Eight a year are needed, two for each machine. A pair of these holds the rod eye of the hydraulic cylinder that pushes a sliding beam out and pulls it back. The pair stands on the beam's flat lower flange. The pin is ground to 59.8 mm in diameter and its axis lies 120 mm above the flange. The eye between the pair is just under 82 mm wide. The pin's own round flange, 106 mm across, lies against one outer face and has three screw holes for M8 on an 86 mm circle. The cylinder acts parallel to the flange and pulls with up to 478 kN, shared by the two. There is at least 550 mm of free flange ahead of the pin, on the side away from the cylinder, but only 90 mm behind it, where the barrel of the closed cylinder ends. The inside of the beam is damp.

Half the pull, 239 kN, acts 120 mm above the flange and tries to tip the lug toward the cylinder. That moment of 29 kNm settles the shape.

With a foot reaching only 85 mm each way, bending in a 30 mm plate would give 198 MPa at the weld. So the foot runs 500 mm ahead of the pin and 85 behind. Over 585 mm the same moment gives about 17 MPa, and the shear 14. The outline falls in straight lines from the eye to toes 12 mm high.

The eye has a radius of 56 mm. Round the 60 mm bore that leaves 26 mm, but only 18 above it, where a screw hole lies. Counting no more than 26 below: 239 kN / (44 × 30) = 181 MPa. It also backs the whole of the pin's flange. Three holes are tapped M8 for that flange, and both lugs carry them, so one piece serves either side.

Profile-cut S355 plate welds straight to the flange. It is painted.

CAD program (CadQuery, mm):

```python
"""Inner lug."""

from math import asin, atan2, cos, degrees, hypot, radians, sin
import cadquery as cq

INNER_Z = (1150, 1740)
INNER_FLANGE_T = 40
EXTEND_Z = 1310
ANCHOR_D = 60
LUG_T = 30
LUG_FOOT = 85
LONG_FOOT = 500
ANCHOR_SCREW_R = 43
INNER_LUG_HEIGHT = EXTEND_Z - INNER_Z[0] - INNER_FLANGE_T
BOSS_R = 56


def polar(radius, angle):
    return (radius * cos(radians(angle)), radius * sin(radians(angle)))


def anchor_lug(height, foot):
    """A cylinder's lug, about its pin; its foot lies toward -X."""
    x = 12 - height
    # angles about the pin at which the flanks touch the boss
    start = degrees(atan2(foot[0], x) + asin(BOSS_R / hypot(x, foot[0]))) + 90
    start = degrees(atan2(foot[0], x)) + degrees(atan2(hypot(x, foot[0]) ** 2 - BOSS_R**2, 0)) * 0 + (
        90 - degrees(asin(BOSS_R / hypot(x, foot[0])))
    )
    end = degrees(atan2(foot[1], x)) - (90 - degrees(asin(BOSS_R / hypot(x, foot[1]))))
    return (
        cq.Workplane("XY")
        .moveTo(-height, foot[0])
        .lineTo(x, foot[0])
        .lineTo(*polar(BOSS_R, start))
        .threePointArc(polar(BOSS_R, (start + end) / 2), polar(BOSS_R, end))
        .lineTo(x, foot[1])
        .lineTo(-height, foot[1])
        .close()
        .extrude(LUG_T / 2, both=True)
        .faces(">Z")
        .workplane(origin=(0, 0, 0))
        .hole(ANCHOR_D)
        .polarArray(ANCHOR_SCREW_R, 0, 360, 3)
        .hole(8)
    )


result = anchor_lug(INNER_LUG_HEIGHT, (-LUG_FOOT, LONG_FOOT))
```
